A robot's camera mast is a 50 mm aluminium tube that slides 500 mm up out of a fixed column, a drawn tube 65 mm outside and 55 inside, and it needs a guide at the column's mouth. Four M5 holes are tapped through the column's wall, a quarter turn apart and 13 mm below its top end. From the column's top end, a piston on the tube's foot has its upper face 529 mm down when the mast is lowered, and the camera head then hangs 50 mm above; the guide must end the upward stroke, hold a 50 × 60 × 7 mm wiper ring, and stay put when the piston strikes it. Allow 50 N sideways at the head, 0.6 m above, with rain, soot and no regular greasing, for 200 masts a year.

Aluminium sliding without grease wants a plastic guide, and acetal runs dry and takes up little water. At 200 a year it is turned from bar.

A spigot of 54.6 mm enters the column with 0.4 mm of play, since a drawn bore varies. It is 29 mm long: the piston starts 529 mm down, so it meets the spigot after exactly 500 mm, and the bush itself is the end stop.

Above the column a 70 mm head rests on the rim and stands 34 mm high, which leaves 16 mm under the lowered camera head. Its top is bored 60 mm, 7 deep, for the wiper. The 50.3 mm bore guides the tube over 56 mm of length.

Four 5.2 mm holes, 13 mm below the rim, take the tips of set screws in the column, which hold the bush when the piston strikes. The holes go right through the spigot's 2.15 mm wall, so a screw driven too far would jam the tube: the screws are M5 × 6, sunk 0.8 mm below the column's outside and set with thread lock, which keeps their tips 0.7 mm off the tube.

The part in build123d (millimetres):

```python
"""Column bush."""

from build123d import *

LEFT = (1, 0, 0)
RIGHT = (-1, 0, 0)
AFT = (0, 1, 0)
FORE = (0, -1, 0)
TUBE_PLAY = 0.4  # clearance in the bore of a drawn tube, taken off the spigot's diameter
DECK_Z = 450
SKIN_T = 2
MAST_STROKE = 500
COLUMN_FOOT_T = 12
FOOT_Z = DECK_Z - SKIN_T
CASE_H = 34
COLUMN_D, COLUMN_WALL, COLUMN_Z, COLUMN_TOP = 65, 5, FOOT_Z + CASE_H + COLUMN_FOOT_T, 1057
TUBE_D = 50
PISTON_H = 34
CUT = Mode.SUBTRACT
BELOW = (Align.CENTER, Align.CENTER, Align.MAX)


def toward(at, way, across=None):
    return Location(Plane(at, x_dir=across, z_dir=way))


def outline(points, plane=Plane.XY):
    """A closed sketch. A third number rounds that corner, or chamfers it if negative."""
    with BuildSketch(plane) as sketch:
        Polygon(*[p[:2] for p in points], align=None)
        for x, y, size in (p for p in points if len(p) > 2 and p[2]):
            corner = sketch.vertices().sort_by_distance((x, y, 0))[0]
            if size > 0:
                fillet(corner, size)
            else:
                chamfer(corner, -size)
    return sketch.sketch


def turned(points, mode=Mode.ADD):
    """Revolves a half section of (diameter, z) points about Z."""
    revolve(outline([(p[0] / 2, *p[1:]) for p in points], Plane.XZ), Axis.Z, mode=mode)


def drill(spots, out, d, depth):
    """Holes into the face that looks toward out."""
    with Locations(*[toward(p, out) for p in spots]):
        Cylinder(d / 2, depth, align=BELOW, mode=CUT)


def cross_holes(d, z, hole, depth, ways=(AFT, FORE)):
    """Radial holes into a round of diameter d."""
    for x, y, _ in ways:
        drill([(x * d / 2, y * d / 2, z)], (x, y, 0), hole, depth)


CROSS_SCREW = 13  # from a tube's end to the screws that hold what is plugged into it
BUSH_SCREWS = (AFT, FORE, LEFT, RIGHT)
BUSH_H = 34
WIPER = (TUBE_D, 60, 7)

spigot, d = COLUMN_TOP - COLUMN_Z - PISTON_H - MAST_STROKE, COLUMN_D - 2 * COLUMN_WALL - TUBE_PLAY
with BuildPart() as bush:
    turned([(TUBE_D + 0.3, -spigot), (d, -spigot, -0.5), (d, 0), (70, 0), (70, BUSH_H, -2),
            (WIPER[1], BUSH_H, -0.5), (WIPER[1], BUSH_H - WIPER[2]), (TUBE_D + 0.3, BUSH_H - WIPER[2], -0.5)])
    cross_holes(d, -CROSS_SCREW, 5.2, 4, BUSH_SCREWS)

result = bush.part
```
